Design the first gear behind a gearmotor in a heavy-load skate. Distances are from the gearhead's mounting face, positive toward the gears.

- The gearhead has a hollow output shaft, bore Ø25 with 1 mm chamfers at both ends, from −93 to +5, with a keyway for an 8 × 7 × 63 parallel key.
- A 10 mm wall stands against the mounting face. The pinion goes in and out through its Ø55 hole together with the gearhead.
- It drives two wheels at once: module 2, 39 teeth, 20° pressure angle, from +11 to +31, each 56 mm from the shaft's axis.
- Torque: 77 N m rated, 210 N m in short pulses, both directions.
- It must be held endwise from the gearhead's far side.
- Grease lubrication. 600 a year.

A centre distance of 56 with 39-tooth wheels at module 2 leaves 17 teeth. Their root circle is Ø29. A loose pinion bored for a 25 mm shaft would have only 2 mm of rim, so I cut the teeth on a solid shank that fills the hollow shaft.

At 210 N m each wheel takes 105 / 0.017 = 6.2 kN. Over 20 mm of face, with a form factor of about 3, the tooth root sees some 460 MPa. That calls for 16MnCr5 with case-hardened teeth.

The teeth run from 10 to 32, 1 mm past the wheels at each end. Their tips are Ø38 and pass the wall's hole. A Ø28.5 collar behind them rests on the hollow shaft's end, and lies just below the tooth roots so the hob can run out.

The shank is turned and ground to Ø24.98, with a keyseat 4 mm deep. An M10 thread in its tail takes the bolt that draws the collar home.

CAD program (CadQuery, mm):

```python
"""Pinion."""

from math import acos, cos, pi, radians, sin, tan
import cadquery as cq

PLATE = 10
END_TAP_DEPTH = 20
FIRST_MODULE = 2
PINION_TEETH = 17
BACKLASH = 0.1
WHEEL_W = 20
PILOT_L = 4
GEARHEAD_L = 92
SHAFT_D = 25
SHAFT_ENDS = (-GEARHEAD_L - 1, PILOT_L + 1)
KEY_W = 8
KEY_H = 7
KEY_L = 63
KEY_SUNK = 4
KEYWAY_Z = -36
PINION_SHANK_D, PINION_COLLAR_D, PINION_FILLET = SHAFT_D - 0.02, 28.5, 0.8
PINION_TAIL, PINION_END = SHAFT_ENDS[0] + 0.5, PLATE + WHEEL_W + 2


def blind(z, d, depth, tap):
    """A drilled hole with its point, up from z; tap: the size and depth of its thread."""
    tap_d, tap_depth = tap
    return (
        cq.Workplane("XZ")
        .polyline([
            (0, z),
            (tap_d / 2, z),
            (tap_d / 2, z + tap_depth),
            (d / 2, z + tap_depth),
            (d / 2, z + depth),
            (0, z + depth + d / 2 / tan(radians(59))),
        ])
        .close()
        .revolve(360, (0, 0), (0, 1))
    )


def teeth(module, count, width):
    """A 20 degree involute wheel with a tooth on +x."""
    pitch_r, angle = module * count / 2, radians(20)
    base_r, root_r, tip_r = pitch_r * cos(angle), pitch_r - 1.25 * module, pitch_r + module
    involute = lambda a: tan(a) - a
    half = lambda r: (pi * module / 2 - BACKLASH) / (2 * pitch_r) + involute(angle) - involute(acos(min(base_r / r, 1)))
    at = lambda r, a: (r * cos(a), r * sin(a))
    radii = [root_r + (tip_r - root_r) * k / 6 for k in range(7)]
    step = 2 * pi / count
    wheel = cq.Workplane("XY").moveTo(*at(root_r, -half(root_r)))
    for k in range(count):
        middle = k * step
        wheel = (
            wheel
            .spline([at(r, middle - half(r)) for r in radii[1:]], includeCurrent=True)
            .threePointArc(at(tip_r, middle), at(tip_r, middle + half(tip_r)))
            .spline([at(r, middle + half(r)) for r in radii[-2::-1]], includeCurrent=True)
            .threePointArc(at(root_r, middle + step / 2), at(root_r, middle + step - half(root_r)))
        )
    return wheel.close().extrude(width)


KEY_AT = cq.Plane(origin=(SHAFT_D / 2 - KEY_SUNK, 0, KEYWAY_Z), xDir=(0, 0, 1), normal=(1, 0, 0))

r, collar = PINION_SHANK_D / 2, PINION_COLLAR_D / 2
shank = (
    cq.Workplane("XZ")
    .moveTo(0, PINION_TAIL)
    .lineTo(r - 1, PINION_TAIL)
    .lineTo(r, PINION_TAIL + 1)
    .lineTo(r, SHAFT_ENDS[1] - PINION_FILLET)
    .tangentArcPoint((r + PINION_FILLET, SHAFT_ENDS[1]), relative=False)
    .lineTo(collar, SHAFT_ENDS[1])
    .lineTo(collar, PLATE)
    .lineTo(0, PLATE)
    .close()
    .revolve(360, (0, 0), (0, 1))
)
keyway = cq.Workplane(KEY_AT).slot2D(KEY_L, KEY_W).extrude(KEY_H)

pinion = (
    teeth(FIRST_MODULE, PINION_TEETH, PINION_END - PLATE)
    .translate((0, 0, PLATE))
    .union(shank)
    .cut(keyway)
    .cut(blind(PINION_TAIL, 8.5, END_TAP_DEPTH + 4, (10, END_TAP_DEPTH)))
)

result = pinion
```
